A pool cleaner's heading is set by a small wheel at each end, which the owner turns by hand. Your part carries that wheel and must hold its setting.

Datum: the steering axis, and the roof of the round wheel pocket as z 0. The pocket is 57 mm across.

- **Bore in the roof:** 12.3 mm, upper edge at z 9.
- **Grooves in the roof:** radial, every 5°, 0.9 mm deep with flanks 35° from upright, between radii of 23.2 and 27.3 mm.
- **Stop:** a V-shaped rib, 2.5 mm deep, that a flat face 13 mm behind the axis meets at ±20°.
- **Wheel:** 46 × 20 mm, axle at z −27.2. The axle is 8 mm thick for 23.4 mm from its head, then 6.4 mm; its barb grips at 27.3 mm.

Fingers should turn it with about 0.2 N·m. Setting the cleaner down loads it with 40 N. It's pushed in from below. 400,000 a year, two per cleaner.

Pivot, snap and click spring can be one piece if the plastic is springy and slides wet, which is what acetal does. It is injection moulded.

The stem is 12 mm thick, with 0.3 mm of play in its bore. A 7.2 mm slot splits it into two halves, 2.4 mm thick at most, whose 0.7 mm barbs snap out above the bore at about 2.7% strain.

A leaf 8 mm wide and 1.2 mm thick reaches out to a radius of 27.2 mm, with a tooth that stands 0.8 mm into the grooves. Pressing it down takes 3 × 2,700 × 1.15 × 0.8 ÷ 12.2³ ≈ 4 N. Against the steep flanks, with friction, that becomes about 9 N at 25 mm radius, or 0.2 N·m. The strain is only 1%, so it can click for years.

The bridge's straight back, 13 mm from the axis, meets the stop, so the leaf never takes that load. The legs are 3 mm thick and about 21 mm apart at the axle, bored 8.1 and 6.5 mm for its two diameters.

CAD program (build123d, mm):

```python
"""End fork. The tooth on its leaf holds the setting. Here z runs up the steering axis from the pool floor, so the pocket's roof lies at z = 51."""

import math
from build123d import *

DRAFT, RIB_DRAFT = 1.0, 0.6
PLAY = 0.3  # between mouldings
WHEEL_D = 46
AXLE_D = 8
AXLE_TIP_D = 6.4
FORK_W, FORK_T, FORK_GAP, FORK_LOW, FORK_TOP, FORK_RIB_X = 26, 3, 21, 12, 51, 8
END_LIFT = 0.8
LEAF_R, LEAF_W, LEAF_T, TOOTH_L, TOOTH_H, TOOTH_TIP, TOOTH_FLANK = 27, 8, 1.2, 3.5, 0.8, 0.4, 35  # the fork's click spring
STEM_D, STEM_PLAY, SOCKET_TOP, BARB = 12, 0.1, 60, 0.7


def mitres(points, closed=True):
    """For each corner, the step that moves both of its sides 1 mm to their left."""
    steps, n = [], len(points)
    for k, p in enumerate(points):
        pairs = [(points[k - 1], p)] * (closed or k > 0) + [(p, points[(k + 1) % n])] * (closed or k < n - 1)
        left = [Vector(a[1] - b[1], b[0] - a[0]).normalized() for a, b in pairs]
        steps.append((left[0] + left[-1]) / (1 + left[0].dot(left[-1])))
    return steps


def anticlockwise(points):
    return points if sum(a[0] * b[1] - b[0] * a[1] for a, b in zip(points, points[1:] + points[:1])) > 0 else points[::-1]


def oblong(x0, x1, y0, y1, r=0):
    return [(x0, y0, r), (x1, y0, r), (x1, y1, r), (x0, y1, r)]


def outline(corners, z=0.0, inset=0.0):
    """A closed wire of lines and arcs from corners (x, y, radius), moved inward by inset."""
    corners = anticlockwise(list(corners))
    spots = [Vector(c[0], c[1], z) + step * inset for c, step in zip(corners, mitres(corners))]
    bends = []
    for k, p in enumerate(spots):
        a, b = (spots[k - 1] - p).normalized(), (spots[(k + 1) % len(spots)] - p).normalized()
        half = math.radians(a.get_angle(b)) / 2
        if corners[k][2]:
            r = max(corners[k][2] - math.copysign(1, b.cross(a).Z) * inset, 0.3)
            bends.append([p + a * r / math.tan(half), p + (a + b).normalized() * (r / math.sin(half) - r), p + b * r / math.tan(half)])
        else:
            bends.append([p])
    edges = []
    for bend, following in zip(bends, bends[1:] + bends[:1]):
        edges += [Edge.make_three_point_arc(*bend)] if len(bend) > 1 else []
        edges.append(Edge.make_line(bend[-1], following[0]))
    return Wire(edges)


def prism(corners, z0, z1, draft=DRAFT, inset=0.0):
    """The outline at z0, carried to z1, where it is smaller by its draft."""
    ends = [outline(corners, z0, inset), outline(corners, z1, inset + abs(z1 - z0) * math.tan(math.radians(draft)))]
    return Solid.make_loft(ends, ruled=True) if draft else Solid.extrude(Face(ends[0]), (0, 0, z1 - z0))


def block(x0, x1, y0, y1, z0, z1):
    return Solid.make_box(abs(x1 - x0), abs(y1 - y0), abs(z1 - z0), Plane((min(x0, x1), min(y0, y1), min(z0, z1))))


def across(corners, y0, y1, draft=0.0, inset=0.0):
    """A side profile (x, z, radius) carried from y0 to y1."""
    return prism([(*c, 0)[:3] for c in corners], -y0, -y1, draft, inset).transform_shape(Plane.XZ.reverse_transform)


def lengthwise(corners, x0, x1, draft=0.0):
    """A front profile (y, z, radius) carried from x0 to x1."""
    return prism([(*c, 0)[:3] for c in corners], x0, x1, draft).transform_shape(Plane.YZ.reverse_transform)


def rod(x, z, d, y0, y1):
    return Solid.make_cylinder(d / 2, abs(y1 - y0), Plane((x, min(y0, y1), z), z_dir=(0, 1, 0)))


def turned(profile):
    """A solid of revolution about z from its half section (r, z)."""
    return Solid.revolve(Face(Wire.make_polygon([(r, 0, z) for r, z in profile])), 360, Axis.Z)


def slope(angle):
    return math.tan(math.radians(angle))


def tooth(low, grow=0.0):
    """The ridge on an end fork's leaf, from a height up; grown, its groove."""
    top, tip = FORK_TOP + TOOTH_H + grow, TOOTH_TIP / 2
    foot = tip + (top - low) * slope(TOOTH_FLANK)
    return lengthwise([(-foot, low), (foot, low), (tip, top), (-tip, top)], LEAF_R - TOOTH_L - 4 * grow, LEAF_R + 4 * grow)


def fork_gap():
    """The room between a fork's legs."""
    return prism(oblong(-30, 30, -FORK_GAP / 2, FORK_GAP / 2), FORK_TOP - FORK_T, FORK_LOW - 4, -0.5, 0.2)


def fork_legs(z):
    """A fork's bridge and legs, with the axle at a height."""
    half, outer = FORK_W / 2, FORK_GAP / 2 + FORK_T
    with BuildPart() as legs:
        add([across([(-half, FORK_TOP), (-half, FORK_LOW, 8), (half, FORK_LOW, 8), (half, FORK_TOP)], 0, way * outer, RIB_DRAFT) for way in (1, -1)])
        add([across(oblong(s * FORK_RIB_X - 0.9, s * FORK_RIB_X + 0.9, 30, FORK_TOP - 0.5, 0.5), way * (outer - 1), way * (outer + 1.6), 3) for s in (1, -1) for way in (1, -1)])
        add([fork_gap(), rod(0, z, AXLE_D + 0.1, 0, 20), rod(0, z, AXLE_TIP_D + 0.1, -20, 0)], mode=Mode.SUBTRACT)
    return legs.part


r, top, leaf = STEM_D / 2, SOCKET_TOP + STEM_PLAY, FORK_TOP - PLAY
with BuildPart() as fork:
    add(fork_legs(WHEEL_D / 2 + END_LIFT))
    add(turned([(0, FORK_TOP - 1), (r, FORK_TOP - 1), (r, top), (r + BARB, top + 0.02), (r + BARB, top + 0.6), (r - 0.8, top + 3.4), (0, top + 3.4)]))
    add([across(oblong(-3.6, 3.6, FORK_TOP + 0.5, top + 6, 1.5), 0, way * 8, -DRAFT) for way in (1, -1)], mode=Mode.SUBTRACT)
    add([block(-8, 8, way * (r - 1.2), way * 8, top, top + 4) for way in (1, -1)], mode=Mode.SUBTRACT)
    add([across(oblong(FORK_W / 2 - 1, LEAF_R + 0.2, leaf - LEAF_T, leaf), 0, way * LEAF_W / 2, RIB_DRAFT) for way in (1, -1)])
    add(tooth(leaf - 0.2))

result = fork.part
```
